A welding torch hangs from a robot's tool face on a flat bar. This piece joins the bar to the robot. The origin is the middle of the tool face; Z points back into the robot and X to the torch's side.

- Tool face: 63 mm across, four M6 threads, 8.5 mm deep, on a 50 mm circle at 45°; a 31.5 mm recess, 6 mm deep; a 6 mm pin hole at x = 25 mm.
- Bar: 30 mm wide and 20 mm thick, its back at x = 25 mm and its top at z = −8 mm. It comes with two M6 screws and two 5 mm dowels, and must return to its place after removal.
- Worst load: 98 N in any direction at the torch's clamp, at x = 140, z = −252 mm.
- Heat and spatter from the arc.
- 2,000 a year.

The tool face is round, so the adapter is a turned 63 mm disc of 6061-T6, with one flat milled for the bar. A 4 mm spigot centres it in the recess, and a pressed pin sets its angle.

The height of 26 mm comes from the bar. The flat needs room for two M6 screws and two dowels, set on the slant so that they don't crowd each other. The flat starts 8 mm below the tool face. The step gives the bar a stop and leaves full metal round the pin hole above it.

At the flat, 98 N at the clamp makes about 26 N m. With the bar prying on its edge, the harder worked screw pulls about 1.7 kN, which an M6 bears easily.

The four M6 screws to the robot sit in counterbores 8 mm deep. The 18 mm left under their heads lets a 25 mm screw reach 7 mm into the flange without touching the bottom.

CAD program (CadQuery, mm):

```python
"""Torch adapter."""

import math
import cadquery as cq

PITCH = {2: 0.4, 3: 0.5, 4: 0.7, 5: 0.8, 6: 1, 8: 1.25, 10: 1.5, 12: 1.75}
CLEAR = {2: 2.4, 3: 3.4, 4: 4.5, 5: 5.5, 6: 6.6, 8: 8.5, 10: 11}
DRILL_POINT = 140
LEAD = 0.4  # lead-in chamfer of every seat
SLIP = 0.04  # play of a pilot, on the diameter
PRESS = 0.03  # interference of a ground seat or pin in its bore
TOOL_BOSS = 63
TOOL_CIRCLE = 50
TOOL_RECESS = 31.5
TOOL_PIN = 6
ADAPTER_HEIGHT, ADAPTER_FLAT, ADAPTER_SPIGOT = 26, 25, 4
BAR_TOP = 8  # the bar stops against a step of the adapter
BAR_SCREWS = [(-7, -13.5), (7, -20.5)]
BAR_DOWELS = [(9, -12.5), (-9, -21.5)]
TORCH_DOWEL, TORCH_DOWEL_LENGTH = 5, 12
ADAPTER_GRIP = 18


def blind_holes(face, points, d, depth, core, run_out):
    """Like holes in one face. A blind thread or reamed hole is drilled deeper than its depth."""
    core_depth = depth + run_out
    point = core / 2 / math.tan(math.radians(DRILL_POINT / 2))
    shape = (
        cq.Workplane("XZ")
        .polyline([(0, 0), (d / 2, 0), (d / 2, -depth), (core / 2, -depth),
                   (core / 2, -core_depth), (0, -core_depth - point)])
        .close()
        .revolve(360, (0, 0, 0), (0, 1, 0))
        .val()
    )
    return face.pushPoints(points).eachpoint(lambda loc: shape.moved(loc), True)


def tapped(face, points, d, depth):
    return blind_holes(face, points, d, depth, d - PITCH[d], 2 * PITCH[d])


def reamed(face, points, d, depth):
    return blind_holes(face, points, d, depth, round(d - 0.2, 1), 1)


top = cq.Workplane("XY")
side = cq.Workplane("YZ", origin=(ADAPTER_FLAT, 0, 0))

spigot = (
    cq.Workplane("XY")
    .circle((TOOL_RECESS - SLIP) / 2)
    .extrude(ADAPTER_SPIGOT)
    .faces(">Z")
    .edges()
    .chamfer(LEAD)
)

piece = (
    cq.Workplane("XY", origin=(0, 0, -ADAPTER_HEIGHT))
    .circle(TOOL_BOSS / 2)
    .extrude(ADAPTER_HEIGHT)
    .faces("<Z or >Z")
    .edges()
    .chamfer(LEAD)
    .union(spigot)
)

# flat for the bar
piece = piece.cut(
    cq.Workplane("XY", origin=(ADAPTER_FLAT, 0, -BAR_TOP - ADAPTER_HEIGHT))
    .box(10, TOOL_BOSS, ADAPTER_HEIGHT, centered=(False, True, False))
)

# counterbores and screw holes
piece = (
    piece.faces("<Z")
    .workplane(origin=(0, 0, 0))
    .polarArray(TOOL_CIRCLE / 2, 45, 360, 4)
    .cboreHole(CLEAR[6], 10.5, ADAPTER_HEIGHT - ADAPTER_GRIP)
)

# pin hole, bar threads and dowel holes
result = (
    piece.cut(reamed(top, [(TOOL_CIRCLE / 2, 0)], TOOL_PIN - PRESS, 4))
    .cut(tapped(side, BAR_SCREWS, 6, 14))
    .cut(reamed(side, BAR_DOWELS, TORCH_DOWEL, TORCH_DOWEL_LENGTH / 2))
)
```
